- Holds a double chain sprocket on a gearbox shaft by clamping it, with a spacer behind, against the shaft's shoulder.
- Datum: the sprocket's outer face, z = 0, pointing outward.
- Sprocket hub 41 mm in diameter, bore 22 mm; its keyway is 6 mm wide and reaches 13.8 mm from the axis, the key's top 13.5 mm.
- The shaft's end stands out to z 1.5 and the key to z 0.5. Neither may be touched.
- The shaft has an M8 thread in its end, 19 mm deep, for a screw tightened to 15 N m.
- The outer chain's plates run to z 4.4 and come within 22.6 mm of the axis.
- A wall stands at z 33.
- Turns both ways at up to 75 rpm, in a drained but damp bay. 120 a year.

The clamp force must reach the sprocket alone, so the cap is a cup. A recess of 29 mm diameter and 2.5 mm depth clears the shaft's end by 1 mm and, with the cap centred, the keyway's corners by 0.4 mm. The 9 mm hole lets the cap sit 0.5 mm off centre on its screw: the rim may then lap a corner of the keyway by 0.1 mm, which does no harm, and still passes the key by 0.2 mm. What remains is a bearing ring from 29 to 36 mm.

At 15 N m the M8 screw pulls about 15 / (0.2 x 0.008) = 9.4 kN. Over the ring's 357 mm² that is 26 MPa, mild for C45. The floor above the recess is 7.5 mm thick.

The 36 mm diameter passes 4.6 mm inside the chain's plates. With 10 mm of height, an M8 x 20 screw still finds 11.5 mm of thread, and its head stays clear of the wall. The cap is turned, drilled and recessed on the bar, parted off and zinc plated.

The model, in CadQuery:

```python
"""Sprocket cap. Clamps the drive sprocket and its spacer against the shaft's shoulder; z = 0 bears on the sprocket."""

import cadquery as cq

CLEAR = {3: 3.4, 4: 4.5, 5: 5.5, 6: 6.6, 8: 9, 10: 11}  # clearance holes
END_THREAD = 8
END_CAP = (36, 10)
END_RECESS = (29, 2.5)

(d, height), (recess_d, recess), bore = END_CAP, END_RECESS, CLEAR[END_THREAD]

cap = (
    cq.Workplane("XY")
    .circle(d / 2)
    .extrude(height)
    .faces(">Z")
    .edges()
    .chamfer(1)
    .cut(cq.Workplane("XY").circle(recess_d / 2).extrude(recess))
    .cut(cq.Workplane("XY").circle(bore / 2).extrude(height))
)

result = cap
```
